- Stops a countershaft in a robot's joint drive from wandering endwise; one sits inside each of the shaft's two bearings.
- Shaft: 4 mm, ground and hardened, plain where the collar sits.
- Bearing: 4 x 10 x 4 mm with a flange. Its inboard face is the datum. The inner ring, about 6 mm over its edge, turns with the shaft; the rest of that face stands still and must not be rubbed.
- On one side a pinion begins 4.7 mm from the datum. Round the shaft 11 mm of radius are free.
- End play wanted: 0.05 mm at each bearing, set at assembly from the side.
- The gears are straight-toothed, so the endwise push is slight.
- Four a year.

Only 4.7 mm lie between bearing and pinion, so I make the collar 4.5 mm long. With 0.05 mm of play that leaves 0.15 mm to the pinion.

The end toward the bearing has a nose 5.2 mm across and 0.5 mm long. It touches the turning inner ring alone and keeps the collar's 9 mm body off the standing parts. An M2.5 set screw sits in the middle of that body, 2.5 mm from the nose's end, where the wall gives it 2.5 mm of thread. It can be tightened from the side once the play is set. The push along the shaft is slight, so a screw on plain hardened steel will hold.

Brass turns and taps easily and is strong enough. Chamfers of 0.3 mm break the outer edges and lead the bore onto the shaft.

CAD program (CadQuery, mm):

```python
"""Shaft collar; z = 0 is the nose's end, 0.05 mm inboard of the bearing's face, and z points away from the bearing."""

import cadquery as cq

SET_SCREW = 2.5
EDGE = 0.3  # lead-in chamfer
NOSE_L = 0.5
COUNTER_BEARING = (4, 10, 4, 11.6, 0.8)  # MF104ZZ: bore, outside, width, flange and its thickness
COUNTER_D = COUNTER_BEARING[0]
COUNTER_NOSE = 5.2
SHAFT_COLLAR_D = 9
SHAFT_COLLAR_L = 4.5

bore = COUNTER_D
d = SHAFT_COLLAR_D
length = SHAFT_COLLAR_L
nose = COUNTER_NOSE

ring = (
    cq.Workplane("XY", origin=(0, 0, NOSE_L))
    .circle(d / 2)
    .extrude(length - NOSE_L)
    .faces("<Z or >Z")
    .edges()
    .chamfer(EDGE)
    .union(cq.Workplane("XY").circle(nose / 2).extrude(NOSE_L))
    .cut(cq.Workplane("XY").circle(bore / 2).extrude(length))
)
ring = ring.faces(">Z").edges(cq.selectors.RadiusNthSelector(0)).chamfer(EDGE)

set_screw = (
    cq.Workplane("YZ", origin=(0, 0, (length + NOSE_L) / 2))
    .circle(SET_SCREW / 2)
    .extrude(d)
)

result = ring.cut(set_screw)
```
